A direct-driven shaft spins a wafer chuck at up to 4,000 rpm and leads the vacuum that grips the wafer up from its foot; motor torque peaks at 6.7 N·m. Measured up from the foot, it carries a dry-running lip seal at 4 to 11 mm, whose lip should stay well below 3 m/s; an encoder hub of 12 mm bore at 13 to 33 mm; bearings of 20 mm bore at 39 to 51 and 99 to 111 mm; and a pressed rotor hub of 25 mm bore at 56 to 86 mm. The chuck has a 15 mm bore and seats on the shaft's end at 149 mm, held by a vented M5 screw, driven by a 3 mm cross pin at 134 mm and sealed by a 12.5 × 1.5 mm O-ring; 200 shafts are needed a year.

Every seat on this shaft has to run true with the others, so they are all ground between centres in one holding. I turn it from 17-4PH, a stainless steel that can be hardened for the seal's lip.

The diameters step so that each part passes the smaller seats on its way. A 26.5 mm collar stops the lower bearing from one side and the rotor hub from the other. The hub slides down over a stretch 24.5 mm across and is pressed onto 25.04 mm; the upper end of that stretch is the upper bearing's shoulder.

The seal runs on an 8 mm neck, at π × 8 × 67 = 1.7 m/s. On a 20 mm seat it would be 4.2 m/s. Vacuum passes through a 3 mm bore.

In the 15 mm nose, 6.7 N·m gives 16T/πd³ = 10 N/mm², so the notch of the pin's hole is harmless. The O-ring's groove is 12.6 mm across, which squeezes the cord by a fifth.

The part in FreeCAD (millimetres):

```python
"""Spindle shaft. Its foot lies at z = 51, so a height above the foot is z - 51."""

import FreeCAD as App
import Part
from FreeCAD import Vector

UP = Vector(0, 0, 1)
DOWN = Vector(0, 0, -1)
BACK = Vector(0, 1, 0)
FLANGE_Z = (150, 167)
HOUSING_FOOT = 84
BEARING_BORE = 20
BEARING_W = 12
BEARING_Z = (90, FLANGE_Z[0])
ROTOR_H = 27
ROTOR_Z = 110
HUB_COLLAR = 3
SHAFT_D, SHAFT_BORE, SHAFT_Z, SHAFT_THREAD = 25, 3, (51, 200), 10
NOSE_D = 15
NOSE_Z = 181
NOSE_GROOVE_D = 12.6
NOSE_GROOVE_Z = (193, 195)
DRIVE_PIN = Vector(0, 3.2, 185)
DRIVE_PIN_D = 3
ENCODER_H = 15
ENCODER_BORE = 12
ENCODER_COLLAR = 5
SEAL_BORE = 8
SEAL_W = 7
SEAL_Z = 55
SHAFT_SEATS = {  # ground: diameter, from, to
    "seal": (SEAL_BORE, SHAFT_Z[0] + 1.5, SEAL_Z + SEAL_W + 1),
    "encoder": (ENCODER_BORE - 0.02, HOUSING_FOOT - ENCODER_H - ENCODER_COLLAR, BEARING_Z[0] - 1),
    "lower bearing": (BEARING_BORE + 0.01, BEARING_Z[0], BEARING_Z[0] + BEARING_W),
    "hub": (SHAFT_D + 0.04, ROTOR_Z - HUB_COLLAR, ROTOR_Z + ROTOR_H),
    "upper bearing": (BEARING_BORE + 0.01, BEARING_Z[1], BEARING_Z[1] + BEARING_W),
    "chuck": (NOSE_D - 0.02, NOSE_Z, SHAFT_Z[1] - 1.5),
}


def turned(profile):
    """A profile of (radius, z) corners, revolved about z."""
    points = [Vector(r, 0, z) for r, z in profile]
    face = Part.Face(Part.makePolygon(points + points[:1]))
    return face.revolve(Vector(0, 0, 0), UP, 360)


def ring(inner, outer, span):
    return turned([(inner / 2, span[0]), (outer / 2, span[0]), (outer / 2, span[1]), (inner / 2, span[1])])


foot, top = SHAFT_Z
seal, encoder, lower, hub, upper, nose = ([(d / 2, z) for z in span] for d, *span in SHAFT_SEATS.values())
collar, relief, neck = 13.25, 12.25, 9.5
shaft = turned([(0, foot), (SEAL_BORE / 2 - 0.8, foot), *seal, (ENCODER_BORE / 2 - 0.4, seal[1][1]), *encoder, (neck, encoder[1][1]), *lower, (collar, lower[1][1]), (collar, hub[0][1]), *hub,
                (relief, hub[1][1] + 1), (relief, upper[0][1]), *upper, (neck, upper[1][1] + 1), (neck, NOSE_Z), *nose, (NOSE_D / 2 - 0.5, top), (0, top)])
shaft = shaft.cut(ring(NOSE_GROOVE_D, NOSE_D, NOSE_GROOVE_Z))  # for the O-ring
shaft = shaft.cut(Part.makeCylinder(SHAFT_BORE / 2, top - foot, Vector(0, 0, foot), UP))
shaft = shaft.cut(Part.makeCylinder(5 / 2, SHAFT_THREAD, Vector(0, 0, top), DOWN))
shaft = shaft.cut(Part.makeCylinder(DRIVE_PIN_D / 2, NOSE_D / 2, DRIVE_PIN, BACK))

result = shaft
Part.show(result)
```
